Between the two decks of a small drone, a video transmitter has to lie above a stack of circuit boards. This part holds it there. Datum: the lower deck's top face, on the centre line between the front posts; y runs to the rear.

- Posts 5 mm across at (±15, 0) and (±17.5, 54.5), 30 mm high, with the upper deck on top
- Round ducts of radius 42.5, centred at (±61.5, −10.7) and (±61.5, 83.7), must stay clear
- Transmitter 44 long, 37.8 wide, 14.4 high, 46 g, centred at y 27.5
- Boards 36 mm square, on the same centre, up to 14 mm high; they go in and out from above with this part in place
- Plugs and leads at both ends of the transmitter; a USB plug leaves the boards sideways
- The transmitter mustn't rest on the boards, or rattle
- Upward acceleration makes it press down with 1.5 N
- No holes are free in either deck
- 300 a year

The boards must pass through whatever carries the transmitter, so this is a frame and not a shelf. It is printed in PA12 powder, which suits 300 a year and thin, slit sleeves.

The seat is 30 − 14.4 − 0.1 = 15.5 mm above the deck. The floor has a 38.4 x 38 mm window for the boards, and the transmitter rests only on its four corners. Lead ways 24 mm wide open both ends, and an arch 2.6 mm high in each rail passes the USB plug.

Beside the window the 2 mm rails are free to spring. A jaw on each leaves 36.8 mm for a 37.8 mm unit, so it can't rattle.

Four sleeves stand on the deck, which keeps the load off the boards. Each is 0.3 mm tight on its post, but only over its top 1.5 mm, where a 3 mm slit lets it open. The headroom of 0.1 mm is small; an oversize unit will touch the upper deck.

The part in FreeCAD (millimetres):

```python
"""Video tray. A frame on four sleeves, open over the boards; the video unit lies in its corners, between two jaws, shut in by the top plate.

The origin lies on the lower deck's top face, 36.5 mm behind the brief's datum; y runs to the rear here too.
"""

import FreeCAD as App
import Part
from FreeCAD import Vector

STANDOFF_L = 30
STANDOFF_D = 5
BAY_POST = (15, -36.5)
WAIST_POST = (17.5, 18)
STACK_Y = -9
SLEEVE_BORE, SLEEVE_D, LEAD_IN = STANDOFF_D - 0.3, 7.1, 0.4
VIDEO_L, VIDEO_W, VIDEO_H = 44, 37.8, 14.4  # DJI Air Unit
VIDEO_PLAY, VIDEO_HEADROOM = 0.3, 0.1
VIDEO_BAY_W, VIDEO_BAY_L = VIDEO_W + 2 * VIDEO_PLAY, VIDEO_L + 2 * VIDEO_PLAY
SHELF_Z = STANDOFF_L - VIDEO_H - VIDEO_HEADROOM
TRAY_T, TRAY_CORNER_R = 1.6, 3
RAIL_T, RAIL_H = 2, 5.2
BOARD_WINDOW_L = 38
LEAD_WAY_W, LEAD_WAY_L = 24, 48  # for the plugs and leads at both ends
USB_ARCH_W, USB_ARCH_H = 14, 2.6  # passes the flight controller's USB plug
JAW_L, JAW_H, JAW_SQUEEZE = 8, 1.4, 0.5  # a jaw on each rail springs against the unit
WAIST_SLEEVE_Z, WAIST_SLEEVE_H = 10.5, 15
TRAY_LEG_L = STANDOFF_L - 0.3  # the tray stands on the deck, so the unit can't bear on the boards
TRAY_GRIP_L, TRAY_SLIT_W = 1.5, 3  # each sleeve grips only at its top, where it is free to spring open


def block(length, width, height, x, y, z):
    """A box centred on x and y, standing on z."""
    return Part.makeBox(length, width, height, Vector(x - length / 2, y - width / 2, z))


def round_corners(solid):
    """The solid with its upright edges rounded."""
    return solid.makeFillet(TRAY_CORNER_R, [e for e in solid.Edges if e.BoundBox.ZLength > RAIL_H / 2])


floor, wall = SHELF_Z - TRAY_T, VIDEO_BAY_W / 2
rim, arch, jaw = floor + RAIL_H, floor + USB_ARCH_H, VIDEO_W / 2 - JAW_SQUEEZE

side = [(BAY_POST[0], BAY_POST[1] - SLEEVE_D / 3), (wall + RAIL_T, STACK_Y - VIDEO_BAY_L / 2 - RAIL_T),
        (wall + RAIL_T, WAIST_POST[1] + SLEEVE_D / 3)]
outline = side + [(-x, y) for x, y in reversed(side)] + side[:1]
frame = Part.Face(Part.makePolygon([Vector(x, y, floor) for x, y in outline]))
tray = round_corners(frame.extrude(Vector(0, 0, RAIL_H)))
tray = tray.cut(block(VIDEO_BAY_W, BOARD_WINDOW_L, RAIL_H, 0, STACK_Y, floor))
tray = tray.cut(round_corners(block(LEAD_WAY_W, LEAD_WAY_L, RAIL_H, 0, STACK_Y, floor)))

tray = tray.cut(block(VIDEO_BAY_W, VIDEO_BAY_L, RAIL_H, 0, STACK_Y, SHELF_Z))
tray = tray.cut(block(LEAD_WAY_W, 2 * VIDEO_BAY_L, RAIL_H, 0, STACK_Y, SHELF_Z))

flat, reach = (USB_ARCH_W - USB_ARCH_H) / 2, (USB_ARCH_W + USB_ARCH_H) / 2
front_low, front_mid, front_top, rear_top, rear_mid, rear_low = [
    Vector(-VIDEO_BAY_W, STACK_Y + y, z) for y, z in (
        (-flat, floor - USB_ARCH_H), (-reach, floor), (-flat, arch),
        (flat, arch), (reach, floor), (flat, floor - USB_ARCH_H))]
slot = Part.Wire([
    Part.Arc(front_low, front_mid, front_top).toShape(),
    Part.LineSegment(front_top, rear_top).toShape(),
    Part.Arc(rear_top, rear_mid, rear_low).toShape(),
    Part.LineSegment(rear_low, front_low).toShape(),
])
tray = tray.cut(Part.Face(slot).extrude(Vector(2 * VIDEO_BAY_W, 0, 0)))

# The left half gets its jaw and sleeves, then is mirrored
half = tray.common(block(2 * VIDEO_BAY_W, 4 * VIDEO_BAY_L, 2 * STANDOFF_L, -VIDEO_BAY_W, STACK_Y, 0))

profile = [(jaw, arch), (wall, arch), (wall, rim), (jaw, arch + JAW_H), (jaw, arch)]
left_jaw = Part.Face(Part.makePolygon([Vector(-x, STACK_Y - JAW_L / 2, z) for x, z in profile]))
half = half.fuse(left_jaw.extrude(Vector(0, JAW_L, 0))).removeSplitter()

posts = ((BAY_POST, TRAY_LEG_L), (WAIST_POST, WAIST_SLEEVE_Z + WAIST_SLEEVE_H))
sleeves = [Part.makeCylinder(SLEEVE_D / 2, top, Vector(-x, y, 0)) for (x, y), top in posts]
half = half.multiFuse(sleeves).removeSplitter()

# Only the inner half of each rear sleeve goes on down to the deck
half = half.cut(block(SLEEVE_D, SLEEVE_D + 1, WAIST_SLEEVE_Z, -WAIST_POST[0] - SLEEVE_D / 2, WAIST_POST[1], 0))

for (x, y), top in posts:
    grip_z = top - TRAY_GRIP_L - 2 * LEAD_IN
    # Leg, frame and sleeve pass the standoff freely, up to the band that grips it
    profile = [(0, grip_z - top), (SLEEVE_BORE / 2 + LEAD_IN, grip_z - top), (SLEEVE_BORE / 2 + LEAD_IN, grip_z),
               (SLEEVE_BORE / 2, grip_z + 2 * LEAD_IN), (SLEEVE_BORE / 2, grip_z + top), (0, grip_z + top),
               (0, grip_z - top)]
    bore = Part.Face(Part.makePolygon([Vector(r - x, y, z) for r, z in profile]))
    half = half.cut(bore.revolve(Vector(-x, y, 0), Vector(0, 0, 1), 360))
    half = half.cut(block(2 * x, TRAY_SLIT_W, TRAY_LEG_L, 0, y, SHELF_Z))

result = half.fuse(half.mirror(Vector(0, 0, 0), Vector(1, 0, 0))).removeSplitter()
Part.show(result)
```
